A small flexure linkage keeps an actuator moving straight. Its fixed end is a sandwich: a flexing film, 0.025 mm thick and 1.84 mm wide, between two of these parts.

With the linkage's pivot axis as zero, the film begins at -0.95 mm and must be free to bend from -0.20 mm onward. The sandwich is glued on a shelf that is 3.0 mm wide and runs from -0.97 to -0.50 mm. Beyond the shelf it has no support. Adhesive layers are 0.012 mm.

The linkage takes about 0.06 N sideways, along its pivot axis, at 330 Hz. The bending must stay in the free film, not creep back into the clamped end. The next moving parts swing beyond the axis, so don't reach past -0.20 mm. There are sixteen in a 750 mg robot, 320 a year.

The part has to be a rigid clamp that weighs almost nothing. I use 0.09 mm carbon fibre laminate, laser-cut as a plain rectangle of 0.75 × 2.0 mm.

Its length runs from the film's end at -0.95 mm to the start of the free film at -0.20 mm. That gives 0.45 mm of lap on the shelf and 0.30 mm of overhang. Two skins with the film and glue between them make a stack 0.229 mm thick. By thickness alone it is over 700 times as stiff in bending as the bare film, so the overhang stays straight and the film bends where it should.

The lap is 0.45 × 2.0 = 0.9 mm². At 0.06 N the glue's mean shear stress is less than 0.1 MPa.

The 2.0 mm width covers the film with 0.08 mm over on each side. The cut that frees the finished sandwich then runs through the skins and spares the film's edges.

The part in CadQuery (millimetres):

```python
"""Guide leaf, drawn flat: x = 0 is the film's end, 0.95 mm short of the pivot axis, x runs toward that axis and y along it."""

import cadquery as cq

SKIN_T = 0.09

length = 0.75
width = 2.0  # along the flexures
thickness = SKIN_T

result = cq.Workplane("XY").box(length, width, thickness, centered=(False, True, True))
```
